Oil must not creep out along the terminal rods of our transformer bushings. This seal closes the gap round a 12 mm rod where it leaves the porcelain.

Measure from the top face of the porcelain head. The head is flat from its 14 mm bore out to at least 22 mm diameter. The rod is plain there. A porcelain cap comes down over it, with a conical pocket: 27 mm wide at 1.5 mm above the head, narrowing to 22 mm at 6 mm above it, where a flat roof with a 14 mm hole closes it. A nut on the rod draws the cap down to that position; nothing but the seal stops it.

The oil reaches 100 °C and 35 kPa, the air -25 °C. Three 10 kV bushings and the neutral use the same seal: 2,400 a year.

One ring has to seal on two surfaces, the flat head and the round rod. I die-cut it from 8 mm nitrile sheet, which stands hot mineral oil.

The bore is 12 mm, the same as the rod, so there is contact before the nut is tightened. The outside is 22 mm. That fits the narrow end of the cap's cone, and it stays on the flat of the smallest head.

Drawn down from 8 to 6 mm, the ring is squeezed by 25%. The cone then pushes the rubber down on the head and inward on the rod.

The rubber must also fit the space. The ring holds π/4 × (22² - 12²) × 8 = 2,140 mm³, and the room round the rod, out to 27 mm, is about 2,300 mm³. It is nearly filled, yet the cap can still reach its position.

The model, in OpenSCAD:

```openscad
// Small rod seal.

$fn = 96;

ROD_SEAL = 8;
HV_STEM = 12;

outer_d = 22;
inner_d = HV_STEM;
height = ROD_SEAL;
eps = 0.01;

difference() {
    cylinder(d = outer_d, h = height);
    translate([0, 0, -eps])
        cylinder(d = inner_d, h = height + 2 * eps);
}
```
